A rider stands in the well of a stacker truck and leans back against a flat steel wall, which needs a cushion. Measured from the truck's centre plane and from the mat on which the rider stands, the wall is free from 399 mm left to 250 mm right and up to 1,160 mm high, and the rider's place runs from 445 mm left to 150 mm right. The wall is 539 mm from the console in front, and at least 450 mm of that must stay free for standing; the truck works indoors, and 150 cushions are needed a year.

The cushion has to soften the wall where a standing person leans, from the hips to the lower back. I let it run from 700 to 1,040 mm above the mat, and from 390 mm left to 120 mm right. That is 510 x 340 mm, nearly the full width of the rider's place, and it stays on the free part of the wall.

It is cut from flat foam, 25 mm thick. This leaves 514 mm to the console, well over the 450 mm that must stay free. A thicker pad would only take standing room.

The wall is flat, so the pad is glued on and has no holes or hard fasteners to lean against. Its corners are rounded to 50 mm, because a sharp foam corner is the first place to peel when clothing rubs past.

The model, in build123d:

```python
"""Back pad. x runs from the truck's centre plane (left is negative), y from its rear face and z from the ground; the mat's top is at z = 130."""

from build123d import *

T_WALL = 12.7
BULKHEAD_Y = 388
WELL_Y = BULKHEAD_Y + T_WALL
BACK_PAD_T = 25
WAY = {"x": Vector(1, 0, 0), "y": Vector(0, 1, 0), "z": Vector(0, 0, 1)}


def level(axis, at):
    """The sketch plane across an axis; its coordinates are (y, z), (x, z) or (x, y)."""
    return {"x": Plane.YZ.offset(at), "y": Plane.XZ.offset(-at), "z": Plane.XY.offset(at)}[axis]


def outline(points, plane):
    """A closed sketch; a third number rounds that corner."""
    with BuildSketch(plane) as sketch:
        Polygon(*[p[:2] for p in points], align=None)
        for u, v, *radius in points:
            if radius and radius[0]:
                fillet(sketch.vertices().sort_by_distance((u, v, 0))[0], radius[0])
    return sketch.sketch


def plate(axis, a, b, points, mode=Mode.ADD):
    """An outline, extruded along the axis from a to b."""
    extrude(outline(points, level(axis, a)), amount=abs(b - a), dir=WAY[axis] * (b - a), mode=mode)


def rect(u, v, r=0):
    return [(u[0], v[0], r), (u[1], v[0], r), (u[1], v[1], r), (u[0], v[1], r)]


with BuildPart() as part:
    plate("y", WELL_Y, WELL_Y + BACK_PAD_T, rect((-390, 120), (830, 1170), 50))

result = part.part
```
